Box of a worm gear reducer; it holds both shafts and the oil. Sizes in mm from the output axis and mid-plane.

- Worm axis: 40 above, at right angles.
- Feet 50 below, top 71.5 above: 6.5 openings on 70 x 60. Ends at 50; rear openings 90 x 60.
- Near side: face at 36.5, 60 spigot to 39, four M6 on 75.
- Worm bearings: 47 x 12 ending at 44 toward the motor; 40 x 12 ending at 39.5 behind, then 0.5 ring, 1.75 circlip, 40 x 7 end cap.
- Near output bearing 55 x 13 from 16.5, 0.3 shim, 52 x 7 seal.
- Far side: cover with 70 spigot, seated at 25, four M5 on 79.
- Motor flange: six M5 on 56.
- Oil plug: M10 x 1 on top, seated at 66.5, 19.5 toward the motor.
- Wheel 67 across. The worm, 29 across at its front collar and 21.2 at most behind that, enters above it, lifted 4.
- Loads: 1,280 N worm thrust either way, 3.4 kN per output bearing.
- 78 W of heat, no fan; 0.08 litre of oil.
- 30,000 a year.

The box must hold two crossed axes true, stay oil-tight and shed 78 W. At 30,000 a year I die-cast it in A380 with four slides, then mill pads and bore seats, leaving 0.5 mm of stock on fits. Draft is 1.5°.

One body carries both worm seats and the near wheel seat, so no joint crosses a bearing. The wheel enters through the 70 mm side opening.

The worm's tunnel has a radius of 18.3 in the middle and about 19 at the front. The worm's 14.5 mm radius, lifted 4, needs 18.5 there. In the middle, the boss of the upper cover screw reaches in to 11 from the worm's axis on the far side. The worm's rear collar, 10.6 in radius, passes it by 0.4; the front collar stops short of it.

Walls round the oil are about 3 to 4 mm. Five fins, 1.6 to 2.3 at the crest and 7.5 apart, run round the drum and over the top.

Rear thrust lands on a circlip groove 1.25 deep: 1,280 N over roughly 140 mm² is 9 MPa. Bores that take seals or O-rings open with 20° ramps so rubber is not cut.

The part in build123d (millimetres):

```python
"""Housing."""

from math import cos, radians, sin, tan
from build123d import *

DRAFT, STOCK, WALL, BLEND, EDGE = 1.5, 0.5, 3, 0.8, 0.6  # the last two round roots and crests
SLOPE = tan(radians(DRAFT))
PLAY = 0.04
LEAD_IN = 0.5
RAMP_ANGLE, RAMP, COVER_RAMP = 20, 1.2, 2  # lead-ins of the bores that take seals and O-rings
DRILL_POINT = 140
CENTRES = 40
HALF, TOP, WIDTH = 50, 71.5, 71  # to the feet and both ends, to the top, over the pads
BOLT_D, BOLT_X, BOLT_Y, BOLT_HIGH = 6.5, 30, 35, 55
BOLT_WASHER_D = 12  # ISO 7089 M6
SIDE, SPIGOT_D, HUB_END = 36.5, 60, 39
SIDE_CIRCLE = 75
SIDE_THREAD = dict(d=6, pitch=1, tapped=8, drilled=9.5)
FLANGE_THREAD = dict(d=5, pitch=0.8, tapped=11, drilled=12.2)  # depths
COVER_THREAD = dict(d=5, pitch=0.8, tapped=10.3, drilled=11.5)  # ends short of the oil
PLUG_THREAD = dict(d=10, pitch=1, tapped=12, drilled=14)
RELIEF, RAIL_X, FRAME = 1.5, 34.5, 5.5  # the rails lie below the corner pads
INSIDE = HALF - FRAME
PAD_TOP, PAD_FOOT = 25, 23
DIMPLE_X, DIMPLE_W, DIMPLE_L, DIMPLE_DEEP = 28.5, 9.5, 7.5, 3.5  # wedge-shaped pocket in each pad
FLUTE_X, PIP_D = 24.5, 2.5  # on the top rails
CHANNEL, WEB_X = 43, BOLT_X - BOLT_WASHER_D / 2 - BLEND  # finned channel between two side webs, which clear the bolts' washers
CHANNEL_FLOOR, CHANNEL_IN, CHANNEL_TOPS = 52, 26, (20, 24)  # its ends at the front and rear
DRUM_R, TUBE_R, TUNNEL_R = 38, 22, 18.3
FRONT_BOSS_R, REAR_BOSS_R, BOSS_END = 28, 25, 29.5
LUG_D, LUG_L, LOW_LUG_L = 9, 14, 19  # bosses round the M5 holes
FIN, FIN_PITCH, FINS, FIN_TOP, FIN_END, FIN_CORNER = 1.6, 7.5, 5, 69, 47.5, 9
CROSS_RIB, CORNER_RIB = 35.5, 5
TOP_FIN_GAPS = [(-10, 7), (-30, -9), (-26, -7), (-30, -9), (-10, 7)]  # room round the plug
SIDE_FIN_X = 29.5
SIDE_FINS = [(54, -23, 19), (45, -30, -17), (45, 15, 45), (36, 31, 45), (27, 38, 45)]  # z, from y, to y
STAR_R, SCALLOP_R, SCALLOP_AT, STAR_WALL, STAR_LOBE, STAR_OPEN = 43, 15, 50, 1.6, 9, 40  # scalloped side face
PLUG_Y, PLUG_SEAT, PLUG_SEAT_D, PLUG_BOSS_D = -19.5, 66.5, 16, 16.5
OUT_BEARING, OUT_SEAL = (30, 55, 13), (30, 52, 7)  # 6006
HUB_SHOULDER, ABUTMENT_D = 16.5, 49
OUT_SHIM = (45, 55, 0.3)  # DIN 988, picked to set the wheel's end float
OUT_JOURNAL_END = HUB_SHOULDER + OUT_BEARING[2]
OUT_SEAT = OUT_JOURNAL_END + OUT_SHIM[2] + PLAY
OUT_SEAL_AT = HUB_END - LEAD_IN - OUT_SEAL[2]
OPENING_D, COVER_D, COVER_FACE, COVER_CIRCLE = 70, 88, 25, 79
COVER_SPIGOT = COVER_FACE - HUB_SHOULDER
COVER_ROOM_D, OPENING_END, ROOM_END = COVER_D + 0.6, COVER_SPIGOT + 0.5 - COVER_FACE, 21
FRONT_BEARING, REAR_BEARING = (25, 47, 12), (17, 40, 12)  # 6005 and 6203
FRONT_SHOULDER = 32
REAR_SHOULDER = -27.5
REAR_SHIM = (28, 40, 0.5)
CIRCLIP, CIRCLIP_GROOVE = (34.5, 42.5, 1.75), 1.85  # DIN 472 for a bore of 40
FRONT_SEAT, REAR_SEAT = FRONT_SHOULDER - 0.5, REAR_SHOULDER + 0.5
WORM_TAIL = REAR_SHOULDER - REAR_BEARING[2]
CIRCLIP_AT = WORM_TAIL - REAR_SHIM[2] - CIRCLIP[2]
RIB = 2.5
FLANGE_CIRCLE = 56
WORM_AXIS = Plane.XZ.shift_origin((0, 0, CENTRES))
IN_WEB = Plane.YZ.offset(WEB_X - 1)  # ribs start inside the web
FROM_BASE = (Align.CENTER, Align.CENTER, Align.MIN)


def polar(r, angle):
    return r * cos(radians(angle)), r * sin(radians(angle))


def circle_of(d, count, start=0):
    return [polar(d / 2, start + k * 360 / count) for k in range(count)]


SIDE_HOLES, COVER_HOLES, FLANGE_HOLES = circle_of(SIDE_CIRCLE, 4, 45), circle_of(COVER_CIRCLE, 4), circle_of(FLANGE_CIRCLE, 6)
FIN_PLACES = [(k - FINS // 2) * FIN_PITCH for k in range(FINS)]


def turned(outline, axis=Plane.XY):
    """The solid that an outline of (radius, height) sweeps about a plane's normal; a third number rounds that corner."""
    with BuildPart() as body:
        with BuildSketch(Plane.XZ) as section:
            Polygon(*[corner[:2] for corner in outline], align=None)
            for r, z, radius in (corner for corner in outline if len(corner) == 3):
                fillet(section.vertices().sort_by_distance((r, z))[0], radius)
        revolve(axis=Axis.Z)
    return axis * body.part


def ring(bore, outside, width, at=0, axis=Plane.XY):
    return turned([(bore / 2, at), (outside / 2, at), (outside / 2, at + width), (bore / 2, at + width)], axis)


def flare(ramp):
    return ramp * tan(radians(RAMP_ANGLE))


def seat(d, mouth, floor, axis=Plane.XY, ramp=0):
    """The room of a bore with a chamfer at its mouth, or a ramp of that length for rubber."""
    wide, long = (flare(ramp), ramp) if ramp else (LEAD_IN, LEAD_IN)
    return turned([(0, mouth), (d / 2 + wide, mouth), (d / 2, mouth + (long if floor > mouth else -long)), (d / 2, floor), (0, floor)], axis)


def cored(d, floor, mouth, *blend):
    """Outline of the core for a bore, from its floor out, with stock and draft."""
    r = d / 2 - STOCK
    return [(r - abs(mouth - floor) * SLOPE / 2, floor, *blend), (r + abs(mouth - floor) * SLOPE / 2, mouth)]


def tapped_hole(d, pitch, tapped, drilled):
    core = (d - pitch) / 2
    tip = drilled + core / tan(radians(DRILL_POINT / 2))
    return turned([(0, 0), (d / 2, 0), (d / 2, -tapped), (core, -tapped), (core, -drilled), (0, -tip)])


def core_pin(thread, floor, mouth):
    """The tapered lead that is cast where a hole will be tapped."""
    return turned([(0, floor), *cored(thread["d"] - thread["pitch"], floor, mouth, BLEND), (0, mouth)])


def drafted(sketch, plane, height, angle=DRAFT, blend=0):
    """A sketch raised from a plane, narrowing as it rises, its far edges rounded."""
    with BuildPart() as body:
        for face in sketch.faces():
            with BuildPart() as one:
                extrude(face, height, dir=(0, 0, 1))
                draft(one.faces().sort_by(Axis.Z)[1:-1], Plane.XY, angle)
                if blend:
                    fillet(one.edges().group_by(Axis.Z)[-1], blend)
    return plane * body.part


def rib(plane, start, end, height, crest=FIN):
    """A drafted rib with round ends that stands on a plane."""
    with BuildPart() as body:
        with BuildSketch(plane):
            SlotCenterPoint((Vector(start) + Vector(end)) / 2, end, crest + 2 * height * SLOPE)
        extrude(amount=height, taper=DRAFT)
        fillet(body.faces().sort_by(Axis(plane.origin, plane.z_dir))[-1].edges(), EDGE)
    return body.part


def star_boss(base, floor, open_lobes, open_at):
    """The scalloped side face as cast: four solid lobes, four hollow ones and the spigot."""
    with BuildSketch() as star:
        Circle(STAR_R)
        with PolarLocations(SCALLOP_AT, 8, 22.5):
            Circle(SCALLOP_R, mode=Mode.SUBTRACT)
        fillet([v for v in star.vertices() if abs(v.Y) > 1], WALL)
    with BuildSketch() as hollows:
        offset(star.sketch, -STAR_WALL)
        Circle(SPIGOT_D / 2 + STOCK, mode=Mode.SUBTRACT)
        with PolarLocations(SIDE_CIRCLE / 2, 4, 45):
            Rectangle(SCALLOP_R * 2, STAR_LOBE, mode=Mode.SUBTRACT)
        fillet([v for v in hollows.vertices() if abs(abs(v.X) - abs(v.Y)) < STAR_LOBE], 1.1)
    with BuildPart() as boss:
        add([drafted(star.sketch, Plane.XY.offset(base), SIDE + STOCK - base), ring(0, 2 * (STAR_R + 1), -1, base)])
        fillet([e for e in boss.edges().filter_by_position(Axis.Z, base - 0.01, base + 0.01) if e.radius < STAR_R + 0.5], BLEND)
        down = Plane((0, 0, SIDE + STOCK), x_dir=(0, 1, 0), z_dir=(0, 0, -1))
        add(drafted(hollows.sketch, down, SIDE + STOCK - floor, blend=EDGE), mode=Mode.SUBTRACT)
        with BuildSketch(down), PolarLocations(open_at, open_lobes):
            Rectangle(STAR_LOBE, 2 * STAR_LOBE, align=(Align.MIN, Align.CENTER))
        extrude(amount=SIDE + STOCK - floor, taper=DRAFT, mode=Mode.SUBTRACT)
        with BuildSketch(Plane.XY.offset(SIDE)):
            Circle(SPIGOT_D / 2 + STOCK - 0.1)
        extrude(amount=HUB_END + STOCK - SIDE, taper=DRAFT)
        with Locations(*SIDE_HOLES):
            add(core_pin(SIDE_THREAD, base - STOCK, SIDE + STOCK), mode=Mode.SUBTRACT)
    return boss.part


def housing_frame():
    """Two side frames with corner pads, and the channels between them."""
    end, top, middle = HALF + STOCK, TOP + STOCK, (TOP - HALF) / 2
    with BuildPart() as dimple:
        with BuildSketch(), Locations((0, -FRAME - STOCK)):
            RectangleRounded(DIMPLE_W, DIMPLE_L, BLEND)
        with BuildSketch(Plane.XY.offset(-DIMPLE_DEEP - STOCK)), Locations((0, -FRAME - 2.8)):
            RectangleRounded(DIMPLE_W - 1, 1.6, EDGE)
        loft()
        mirror(about=Plane((0, 0, 0), z_dir=(0, 1, -1)))
    with BuildPart() as frame:
        for z, pad, up in ((top, PAD_TOP, 1), (-end, PAD_FOOT, -1)):
            reach, ramp = pad + STOCK, RELIEF + STOCK
            with BuildSketch(Plane.YZ):
                Polygon(*[(end - a, z - up * b) for a, b in ((0, 0), (reach, 0), (reach + 1, ramp), (reach + 1, reach + 1), (ramp, reach + 1), (0, reach))], align=None)
            extrude(amount=WIDTH / 2, both=True)
            with Locations(*[Location((x, end, z), (0, 90 - 90 * up, 0)) for x in (-DIMPLE_X, DIMPLE_X)]):
                add(dimple.part, mode=Mode.SUBTRACT)
        mirror(about=Plane.XZ)
        with Locations((0, 0, middle)):
            Box(2 * RAIL_X, 2 * (HALF - RELIEF), TOP + HALF - 2 * RELIEF)
        for side, channel_top in zip((-1, 1), CHANNEL_TOPS):
            with BuildPart(mode=Mode.SUBTRACT) as recess:
                with BuildSketch(Plane((side * WIDTH / 2, 0, middle), x_dir=(0, 1, 0), z_dir=(-side, 0, 0))):
                    RectangleRounded(2 * INSIDE, TOP + HALF - 2 * FRAME, 2)
                extrude(amount=WIDTH / 2 - WEB_X, taper=DRAFT)
                fillet(recess.edges().group_by(Axis.X)[0 if side > 0 else -1], BLEND)
            with BuildSketch(Plane((side * FLUTE_X, 0, TOP - RELIEF), x_dir=(1, 0, 0), z_dir=(0, 0, -1))):  # flute along the top rail
                Rectangle(WALL, 2 * (HALF - PAD_TOP - RELIEF))
            extrude(amount=1, taper=30, mode=Mode.SUBTRACT)
            with BuildSketch(Plane((0, side * end, channel_top - HALF), x_dir=(1, 0, 0), z_dir=(0, -side, 0))):
                Rectangle(CHANNEL, 2 * HALF)
            extrude(amount=end - CHANNEL_IN, taper=DRAFT, mode=Mode.SUBTRACT)
        with BuildSketch(Plane.XY.offset(TOP - RELIEF)), Locations((-BOLT_X, 0)):
            Circle(PIP_D / 2)
        extrude(amount=EDGE, taper=30)
        with BuildSketch(Plane.XY.offset(-end)):
            Rectangle(CHANNEL, 3 * HALF)
        extrude(amount=end - CHANNEL_IN, taper=DRAFT, mode=Mode.SUBTRACT)
        for length, floor in ((3 * HALF, FIN_TOP), (2 * (HALF - RELIEF - WALL), CHANNEL_FLOOR)):
            with BuildSketch(Plane.YX.offset(-top)):
                Rectangle(length, CHANNEL)
            extrude(amount=top - floor, taper=DRAFT, mode=Mode.SUBTRACT)
    return frame.part


def bearing_core():
    floor, mouth = OUT_SEAT - STOCK, HUB_SHOULDER - STOCK
    return turned([(0, floor), *cored(OUT_BEARING[1], floor, mouth, BLEND), (0, mouth)])


def wheel_core():
    """The room of the wheel and its bearing, which is drawn out through the cover's opening."""
    mouth, r, boss = -COVER_FACE - STOCK, OPENING_D / 2 - STOCK / 2, OUT_BEARING[1] / 2 + WALL
    with BuildPart() as core:
        add(turned([(0, mouth), (r, mouth), (r - 0.9, ROOM_END, BLEND), (boss + 0.3, ROOM_END, BLEND), (boss, HUB_SHOULDER), (0, HUB_SHOULDER)]))
        add(bearing_core())
        with Locations(*COVER_HOLES):
            add(core_pin(COVER_THREAD, mouth + COVER_THREAD["tapped"], mouth))
    return Plane.YZ * core.part


def seal_core(axis=Plane.XY):
    return turned([(0, OUT_SEAT - STOCK), (ABUTMENT_D / 2 - 0.2, OUT_SEAT - STOCK), (ABUTMENT_D / 2, OUT_SEAL_AT + STOCK),
                   *cored(OUT_SEAL[1], OUT_SEAL_AT + STOCK, HUB_END + STOCK, STOCK), (0, HUB_END + STOCK)], axis)


def worm_core():
    """The worm's tunnel: two cores that meet over the wheel."""
    end, front, rear = HALF + STOCK, FRONT_SEAT - 0.5, REAR_SEAT + 0.5
    return turned([(0, end), *cored(FRONT_BEARING[1], front, end)[::-1], (TUNNEL_R + front * SLOPE, front - 1.5), (TUNNEL_R, 0),
                   (TUNNEL_R - rear * SLOPE, rear), *cored(REAR_BEARING[1], rear, -end), (0, -end)], WORM_AXIS)


def drum_fin():
    """A fin that runs round the drum from one bearing boss of the worm to the other."""
    tip, top = FIN_END + 1.5 * FIN_CORNER, CHANNEL_IN + 1
    flank = [(DRUM_R - 1, WALL), (DRUM_R, WALL), (DRUM_R, FIN / 2 + (tip - DRUM_R) * SLOPE, BLEND), (tip, FIN / 2)]
    with BuildPart() as fin:
        with BuildSketch(Plane.YZ) as outline:
            with Locations((0, top)):
                Rectangle(2 * FIN_END, FIN_END + top, align=(Align.CENTER, Align.MAX))
            chamfer(outline.vertices().group_by(Axis.Y)[0], FIN_CORNER)
        extrude(amount=FIN_PITCH, both=True)
        add(turned(flank + [(r, -x, *blend) for r, x, *blend in flank[::-1]], Plane.YZ), mode=Mode.INTERSECT)
    return fin.part


def side_ribs():
    """Short fins and corner gussets on both webs."""
    corners = [(-INSIDE, -INSIDE), (INSIDE, -INSIDE), (INSIDE, TOP - FRAME), (-INSIDE, TOP - FRAME)]
    with BuildPart() as ribs:
        add([rib(IN_WEB, (start, z), (stop, z), SIDE_FIN_X - WEB_X + 1) for z, start, stop in SIDE_FINS])
        for k, corner in enumerate(corners):
            with BuildSketch(IN_WEB.location * Pos(corner) * Rot(Z=45 + 90 * k) * Rot(X=90)):
                Polygon((0, 0), (CORNER_RIB, 0), (CORNER_RIB - 1, CORNER_RIB), (0, RAIL_X - WEB_X), align=None)
            extrude(amount=WALL / 2, both=True, taper=15)
        mirror(about=Plane.YZ)
    return ribs.part


def gear_case():
    """The worm's tube and the wheel's drum, with their fins and bosses."""
    end, floor, height = HALF + STOCK, Plane.XY.offset(CHANNEL_FLOOR), FIN_TOP - CHANNEL_FLOOR
    with BuildPart() as case:
        add(ring(0, 2 * TUBE_R, 2 * INSIDE, -INSIDE, WORM_AXIS))
        add([rib(floor, (x, a), (x, b), height - BLEND)
             for x, (front, rear) in zip(FIN_PLACES, TOP_FIN_GAPS) for a, b in ((1 - CROSS_RIB, front), (rear, CROSS_RIB - 1))])
        fillet(case.edges(Select.NEW), BLEND)
        for side, r in ((1, FRONT_BOSS_R), (-1, REAR_BOSS_R)):
            boss = [(0, end), (r, end), (r + (end - BOSS_END) * SLOPE, BOSS_END), (TUBE_R - 1, BOSS_END - WALL), (0, BOSS_END - WALL)]
            add(turned([(x, side * y) for x, y in boss], WORM_AXIS))
        add(ring(0, 2 * DRUM_R, CHANNEL + 2, -CHANNEL / 2 - 1, Plane.YZ))
        for x, y in FLANGE_HOLES:  # the lower lugs run on into the drum, the upper ones down to the channel's floor
            r, length = LUG_D / 2, LOW_LUG_L if y < -1 else LUG_L
            with Locations(WORM_AXIS.location * Pos(x, y, HALF)):
                add(turned([(0, STOCK), (r, STOCK), (r + length * SLOPE, 1 - length), (r - 1, -length), (0, -length - 0.3)]))
            if y > 1:
                add(rib(floor, (x, r - FIN_END), (x, -CROSS_RIB - r - 0.5), CENTRES + y - CHANNEL_FLOOR + 0.5, LUG_D + 1))
        with Locations(*[(x, 0) for x in FIN_PLACES]):
            add(drum_fin())
        add([rib(floor, (-CHANNEL / 2, y), (CHANNEL / 2, y), height, RIB) for y in (-CROSS_RIB, CROSS_RIB)])
        with BuildSketch(floor), Locations((0, PLUG_Y)):
            Circle(PLUG_BOSS_D / 2)
        extrude(amount=PLUG_SEAT + STOCK - CHANNEL_FLOOR, taper=DRAFT)
    return case.part


def housing_casting():
    with BuildPart() as casting:
        add(ring(0, 2 * INSIDE + 1, WALL, -COVER_FACE - STOCK, Plane.YZ))  # land for the cover
        with BuildSketch(IN_WEB), PolarLocations(INSIDE - 0.5, 3, 180, 270):  # three hollow lobes are tied to the rails
            Rectangle(WALL + 1, STAR_LOBE - 1)
        extrude(amount=RAIL_X - WEB_X + 1, taper=DRAFT)
        add([housing_frame(), gear_case(), side_ribs(), Plane.YZ * star_boss(WEB_X, WEB_X + 1, 1, STAR_OPEN)])
        add(worm_core(), mode=Mode.SUBTRACT)
        add([rib(Plane.YZ.offset(2 - COVER_FACE), polar(OPENING_D / 2 - 2, 90 * k), hole, LUG_L - 2, LUG_D)
             for k, hole in enumerate(COVER_HOLES)])  # bosses of the cover screws
        add([wheel_core(), seal_core(Plane.YZ)], mode=Mode.SUBTRACT)
    return casting.part


top, feet, front, rear = Plane.XY.offset(TOP - FRAME), Plane.XY.offset(-HALF), Plane.XZ.offset(INSIDE), Plane.XZ.offset(-HALF)
with BuildPart() as holes:
    for face, at, open_sided in ((top, -BOLT_Y, False), (top, BOLT_Y, False), (front, -BOLT_Y, False), (rear, BOLT_HIGH, False),
                                 (feet, -BOLT_Y, True), (feet, BOLT_Y, True), (rear, -BOLT_Y, True)):
        with BuildSketch(face.offset(-1)):
            for side in (-1, 1):
                if open_sided:
                    SlotCenterPoint((side * WIDTH / 2, at), (side * BOLT_X, at), BOLT_D)
                else:
                    with Locations((side * BOLT_X, at)):
                        Circle(BOLT_D / 2)
        extrude(amount=FRAME + 2)
    for face, places, thread in ((Plane.YZ.offset(SIDE), SIDE_HOLES, SIDE_THREAD), (Plane.ZY.offset(COVER_FACE), COVER_HOLES, COVER_THREAD),
                                 (WORM_AXIS.offset(HALF), FLANGE_HOLES, FLANGE_THREAD), (Plane.XY.offset(PLUG_SEAT), [(0, PLUG_Y)], PLUG_THREAD)):
        with Locations(face), Locations(*places):
            add(tapped_hole(**thread))
    with Locations((0, PLUG_Y, PLUG_SEAT)):
        Cylinder(PLUG_SEAT_D / 2, WALL, align=FROM_BASE)
with BuildPart() as bores:
    add([ring(SPIGOT_D, 2 * HALF, WALL, SIDE, Plane.YZ), seat(OUT_SEAL[1], HUB_END, OUT_SEAL_AT, Plane.YZ, RAMP)])
    add([ring(0, COVER_ROOM_D, -WALL - 1, -COVER_FACE, Plane.YZ),  # seats of cover, bearings and circlip
         seat(OPENING_D, -COVER_FACE, OPENING_END, Plane.YZ, COVER_RAMP), seat(OUT_BEARING[1], HUB_SHOULDER, OUT_SEAT, Plane.YZ),
         seat(FRONT_BEARING[1], HALF, FRONT_SEAT, WORM_AXIS, RAMP), seat(REAR_BEARING[1], -HALF, REAR_SEAT, WORM_AXIS, RAMP),
         ring(0, CIRCLIP[1], CIRCLIP_GROOVE, CIRCLIP_AT, WORM_AXIS)])
with BuildPart() as housing:
    add(housing_casting())
    with Locations((0, 0, -HALF)):
        Box(2 * HUB_END, 2 * HALF, HALF + TOP, align=FROM_BASE, mode=Mode.INTERSECT)
    add([bores.part, holes.part], mode=Mode.SUBTRACT)

result = housing.part
```
